- Hangs from a pallet shuttle's lift strip and keeps it upright through a 45 mm stroke.
- Datum: the strip's underside when lowered, on the pin's axis; z up, x across the cart.
- The strip has 9.5 mm holes at x = ±14, y = ±20 in 8 mm plate; screws come from above.
- Two bronze bushes, bore 25.05 mm, each 20 mm long: z from −30 to −10 and from −90 to −70.
- Side plate's face at x = −25. The cart may be set down on its belly, at z = −139.
- The strip may stand 2 mm higher on one of its two crank rollers, 490 mm apart, without jamming.
- Bending from a sagging pallet: up to 480 N m, toward the side plate.
- Dust, no regular greasing.
- 1200 a year.

Bending sets the pin. At 24.65 mm across, 480 N m gives 330 MPa, which calls for heat-treated 42CrMo4. It is 0.4 mm under the bushes' bore on purpose: over the 80 mm that they span, this lets the strip tilt by about 2.4 mm in 490.

The pin is 136 mm long, flange included. Raised 45 mm, its end still reaches z = −91, the bottom of the lower bush.

A flange 64 mm across and 8 mm thick carries the moment into the strip. It is threaded for four M8 screws; about its flat edge the outer two see 480 × 38/3088 = 5.9 kN each. Tightened to 16 kN each, the four would keep the flange shut only to 455 N m, and at 480 its edge would gape. So they are tightened to 18 kN each, which 10.9 screws bear and which keeps it shut to 455 × 18/16 = 512 N m. Two flats 48 mm apart let it pass the side plate with 1 mm to spare. A 1.5 mm cone eases the root.

It is turned, then the shank is ground and hard chromed to run dry in bronze.

The model, in FreeCAD:

```python
"""Guide pin."""

import FreeCAD as App
import Part
from FreeCAD import Vector

CORNERS = [(s, e) for e in (-1, 1) for s in (-1, 1)]  # side and end: front left, front right, rear left, rear right
POST_D, POST_L, POST_FLANGE, POST_FLATS = 25, 136, (64, 8), 48
POST_BOLTS = [(14 * s, 20 * e) for s, e in CORNERS]  # M8 with 18 kN each, on bare steel: the flange stays shut to 512 N m
POST_PLAY = 0.35  # off the pins: a strip may stand 2.4 higher on one roller than on the other before they cock


def half_section(*points):
    """The half section (radius, z) of a turned piece."""
    corners = [Vector(r, 0, z) for r, z in points]
    return Part.Face(Part.makePolygon(corners + corners[:1]))


def solid_section(profile):
    """The half section of a solid turned piece with that outside."""
    return half_section((0, profile[0][1]), *profile, (0, profile[-1][1]))


POST_R, POST_ROOT = (POST_D - POST_PLAY) / 2, 1.5
POST_PROFILE = [(POST_R - 1, -POST_L), (POST_R, 2 - POST_L), (POST_R, -POST_FLANGE[1] - POST_ROOT), (POST_R + POST_ROOT, -POST_FLANGE[1]),
                (POST_FLANGE[0] / 2, -POST_FLANGE[1]), (POST_FLANGE[0] / 2, 0)]


def make_guide_pin():
    pin = solid_section(POST_PROFILE).revolve(Vector(0, 0, 0), Vector(0, 0, 1), 360)
    flats = Part.makeBox(POST_FLATS, 2 * POST_FLANGE[0], 3 * POST_L,
                         Vector(-POST_FLATS / 2, -POST_FLANGE[0], -1.5 * POST_L))
    pin = pin.common(flats)  # the flats pass the side plate
    holes = [Part.makeCylinder(8 / 2, POST_FLANGE[1] + 2, Vector(x, y, -POST_FLANGE[1] - 1)) for x, y in POST_BOLTS]
    return pin.cut(holes)


result = make_guide_pin()
Part.show(result)
```
